An aluminium gantry bridge, fixed solidly at its left end, grows up to 0.45 mm when warm, and this piece lets its right end move by that much along the bridge while holding it in height. It lies in a carriage pocket 73.6 mm along the bridge by 121.6 mm across it and 12 mm deep, whose corners have a 6.5 mm radius and whose floor has room for M6 threads and a central 6 mm dowel; the bridge's ear rests level with the pocket's original rim, which is cut back 1 mm around it, and brings six M6 screws at 0 and ±22 mm along the bridge, ±52 mm across it, from the pocket's middle. The ear presses down with about 290 N, separate screws take the forces across the bridge, and 60 pieces are needed a year.

The piece must be soft along the bridge and stiff downward. Thin upright struts do both.

A centre land, 16 mm wide, is screwed and dowelled to the carriage. Two outer lands, 14 mm wide, carry the ear. Twelve struts 38 mm long join them, each 10 mm high and necked to 1.2 mm at both ends. The struts are relieved by 1 mm above and below, the centre land above and the outer lands below, so the pocket's floor touches only the centre land and the ear only the outer ones.

At 0.45 mm I estimate 560 N in all, or 47 N per strut. At the neck that gives 47 x 15.5/(10 x 1.2²/6) = 304 MPa. The ear's weight adds 24 x 19/(1.2 x 10²/6) = 23 MPa. 42CrMo4, sold quenched and tempered, yields well above this.

The outline is 72 x 120 mm, so the pocket stops it after 0.8 mm, at about 570 MPa and before it yields.

Necks of 1.2 mm with 3.5 mm corners can be milled while stock still supports them. The lands are ground.

The model, in CadQuery:

```python
"""Flexure. A centre land and two outer lands on necked struts: it gives along x only"""

import cadquery as cq

LEFT, RIGHT = -1, 1
SIDES = (LEFT, RIGHT)
CLEARANCE = {3: 3.4, 4: 4.5, 5: 5.5, 6: 6.6, 8: 9, 10: 11}
COUNTERBORE = {3: 6.5, 4: 8, 5: 10, 6: 11, 10: 18}
DOWEL_D = 6
LEAD_IN = 0.5
CORNER = 6.5  # inside corners of shallow pockets
BRIDGE_D = 120
EAR_SCREW_GRID = [(x, y) for x in (-22, 0, 22) for y in (-52, 52)]
FLEXURE_W, FLEXURE_T, FLEXURE_RELIEF = 72, 12, 1
FLEXURE_ROOM = 0.8  # the pocket stops it before it yields
CENTRE_LAND, OUTER_LAND = 16, 14
STRUTS, STRUT_PITCH, STRUT_W = 6, 13, 5
NECK_T, NECK_L, NECK_CORNER = 1.2, 14, 3.5  # milled instead of wire-cut
LAND_SCREW_GRID = [(x, 0) for x in (-27, -12, 12, 27)]

STRUT_L = BRIDGE_D / 2 - OUTER_LAND - CENTRE_LAND / 2  # from land to land
WINDOWS = [((k - STRUTS / 2) * STRUT_PITCH, s * (CENTRE_LAND + STRUT_L) / 2) for s in SIDES for k in range(STRUTS + 1)]
ON_PLANE = (True, True, False)


def flexure_window():
    """What lies between two struts: its wide ends leave their necks."""
    middle = cq.Workplane("XY").box(STRUT_PITCH - STRUT_W, STRUT_L - NECK_L, FLEXURE_T, centered=ON_PLANE)
    return (
        cq.Workplane("XY")
        .pushPoints([(0, s * (STRUT_L - NECK_L) / 2) for s in SIDES])
        .box(STRUT_PITCH - NECK_T, NECK_L, FLEXURE_T, centered=ON_PLANE)
        .edges("|Z")
        .fillet(NECK_CORNER)
        .union(middle)
    )


window = flexure_window().val()
windows = cq.Workplane("XY").pushPoints(WINDOWS).eachpoint(lambda loc: window.moved(loc))

# only the lands touch the carriage and the ear
top_relief = cq.Workplane("XY", origin=(0, 0, FLEXURE_T - FLEXURE_RELIEF)).box(
    FLEXURE_W, BRIDGE_D - 2 * OUTER_LAND, FLEXURE_RELIEF, centered=ON_PLANE
)
bottom_relief = (
    cq.Workplane("XY")
    .pushPoints([(0, s * (BRIDGE_D + CENTRE_LAND) / 4) for s in SIDES])
    .box(FLEXURE_W, (BRIDGE_D - CENTRE_LAND) / 2, FLEXURE_RELIEF, centered=ON_PLANE)
)

flexure = (
    cq.Workplane("XY")
    .box(FLEXURE_W, BRIDGE_D, FLEXURE_T, centered=ON_PLANE)
    .edges("|Z")
    .fillet(CORNER - FLEXURE_ROOM)
    .cut(windows)
    .cut(top_relief)
    .cut(bottom_relief)
)

land_top = cq.Workplane("XY", origin=(0, 0, FLEXURE_T - FLEXURE_RELIEF))
ear_top = cq.Workplane("XY", origin=(0, 0, FLEXURE_T))

# centre screws
flexure = flexure.copyWorkplane(land_top).pushPoints(LAND_SCREW_GRID).cboreHole(CLEARANCE[6], COUNTERBORE[6], 6)
# dowel
flexure = flexure.copyWorkplane(land_top).pushPoints([(0, 0)]).cskHole(DOWEL_D, DOWEL_D + 2 * LEAD_IN, 90)
# ear screws
flexure = flexure.copyWorkplane(ear_top).pushPoints(EAR_SCREW_GRID).hole(6)

result = flexure
```
